Inside a gas spring, nitrogen and oil share one tube of 25 mm bore. Design the free piston that keeps them apart in any attitude.

Measure from the inner face of the tube's closed end; the gas lies on that side. As the spring works, the piston's oil-side face moves between 42.8 and 50.7 mm. At the inner position the gas must still have a volume worth at least 35 mm of bore length, or the spring's force rises too steeply.

Pressure is 26 to 46 bar and practically equal on both sides. Nothing pushes the piston sideways and it meets no stops. Use the spring's common NBR O-ring, 20 x 2.5 mm. 20,000 a year.

Equal pressure on both faces means that this piston carries almost no load; what matters is sealing, and leaving room for gas.

It is turned from 6061-T6 bar in one chucking, 24.8 mm across, which leaves 0.1 mm a side in the bore. It is 10 mm long, with the O-ring groove in the middle. The groove is 3.3 mm wide with a 20.8 mm root, so the ring is squeezed from 2.5 to 2.1 mm, or 16%.

A solid piston of that length would leave only 32.8 mm of gas. So the gas side is hollowed by a cup 18 mm across and 8 mm deep, worth 8 x (18 / 25)² = 4.1 mm of bore, for 36.9 mm in all. A 2 mm floor and 1.4 mm of wall under the groove remain, enough with no pressure difference. The outer edges are broken 0.3 mm. With no side load it needs no guide ring or coating.

CAD program (FreeCAD, mm):

```python
"""Floating piston. Z = 0 is its gas-side face, where the cup opens; +Z points to the oil, away from the tube's closed end."""

import FreeCAD as App
import Part
from FreeCAD import Vector

TUBE_D = 28
RING_ROOT = 20.8
RING_GROOVE = 3.3
EDGE = 0.3
PISTON_D = 24.8
FLOAT_L = 10
FLOAT_CUP_D = 18
FLOAT_CUP_L = 8


def groove(root_d, middle, width):
    base = Vector(0, 0, middle - width / 2)
    outer = Part.makeCylinder(TUBE_D / 2, width, base)
    return outer.cut(Part.makeCylinder(root_d / 2, width, base))


piston = Part.makeCylinder(PISTON_D / 2, FLOAT_L)
rims = [e for e in piston.Edges if isinstance(e.Curve, Part.Circle)]
piston = piston.makeChamfer(EDGE, rims)
piston = piston.cut(groove(RING_ROOT, FLOAT_L / 2, RING_GROOVE))
piston = piston.cut(Part.makeCylinder(FLOAT_CUP_D / 2, FLOAT_CUP_L))

result = piston
Part.show(result)
```
